A laser's cooling loop needs a vented reservoir for at least 0.6 litres of water at up to 45 °C. It stands in a corner bay; measure from the bay's left wall, front wall and floor. The rear wall is at 122.5 mm. A steel shelf, from 45.5 to 97.5 mm across, passes overhead with its underside at 126.5 mm, and a soft pad under it presses the reservoir down at about 121.5 mm. Water is poured in from above the shelf, at a height of about 185 mm, through a 24 x 2 threaded cap. A pump's nipple points at the reservoir with its tip at (102.5, 42, 22.5). The return hose comes down at (24.5, 34). Both connect by push-in seals in 13 mm holes, which need flat walls. We want 15,000 a year.

A closed vessel with a neck suits blow moulding, and HDPE stands warm water and blows well. The body is 73 x 109 x 121.5 mm with 2.5 mm walls, and holds 0.7 litres in use.

The filler must rise past the shelf, so the neck stands off-centre, 31.5 mm from the bay's wall. Its 24 mm diameter then clears the shelf's edge by 2 mm. The neck carries on up to 184.5 mm, where the cap can be reached.

That puts the right side furthest from the neck, where the plastic stretches most. Its upright corners have 29 mm radii and its other edges 15, so that they don't blow thin. The left side, close to the neck, needs only 10.

The mould parts through the neck. Both 13 mm ports are drilled afterwards, where the wall is still flat: the pump's port clears the corner radii by 0.5 to 1 mm.

The model, in CadQuery:

```python
"""Tank. The bay's corner, where its left wall, front wall and floor meet, lies at (-485.5, 463, 29.5)."""

import math
import cadquery as cq

BOTTOM = 28
T = 1.5
FLOOR = BOTTOM + T
TANK_X0, TANK_X1, TANK_Y0, TANK_Y1, TANK_Z1, TANK_WALL, TANK_R, TANK_EDGE, TANK_CORNER, TANK_HOLE = -479, -406, 469, 578, 151, 2.5, 10, 15, 29, 13
NECK_X = -454
NECK_Y = 526
NECK_D = 24
NECK_Z1 = 214
RETURN_X = -461
RETURN_Y = 497
PUMP_Y = 505
PUMP_Z = 52


def tank_form(inset):
    form = (  # well rounded where the parison is stretched furthest
        cq.Workplane("XY", origin=(TANK_X0 + inset, TANK_Y0 + inset, FLOOR + inset))
        .box(
            TANK_X1 - TANK_X0 - 2 * inset,
            TANK_Y1 - TANK_Y0 - 2 * inset,
            TANK_Z1 - FLOOR - 2 * inset,
            centered=False,
        )
        .edges("|Z and >X").fillet(TANK_CORNER - inset)
        .edges("not (|Z or <X)").fillet(TANK_EDGE - inset)
        .faces("<X").edges().fillet(TANK_R - inset)
    )
    r, root, top = NECK_D / 2 - inset, inset + 0.4, TANK_Z1 - inset
    mid = root * (1 - math.sqrt(0.5))
    neck = (
        cq.Workplane("XZ", origin=(NECK_X, NECK_Y, 0))
        .moveTo(0, top - 1)
        .lineTo(r + root, top - 1)
        .lineTo(r + root, top)
        .threePointArc((r + mid, top + mid), (r, top + root))
        .lineTo(r, NECK_Z1)
        .lineTo(0, NECK_Z1)
        .close()
        .revolve(360, (0, 0), (0, 1))
    )
    return form.union(neck)


outside, room = tank_form(0), tank_form(TANK_WALL)
pump_port = cq.Workplane("YZ", origin=(TANK_X1, PUMP_Y, PUMP_Z)).circle(TANK_HOLE / 2).extrude(-4)
return_port = cq.Workplane("XY", origin=(RETURN_X, RETURN_Y, TANK_Z1)).circle(TANK_HOLE / 2).extrude(-4)

result = outside.cut(room).cut(pump_port).cut(return_port)
```
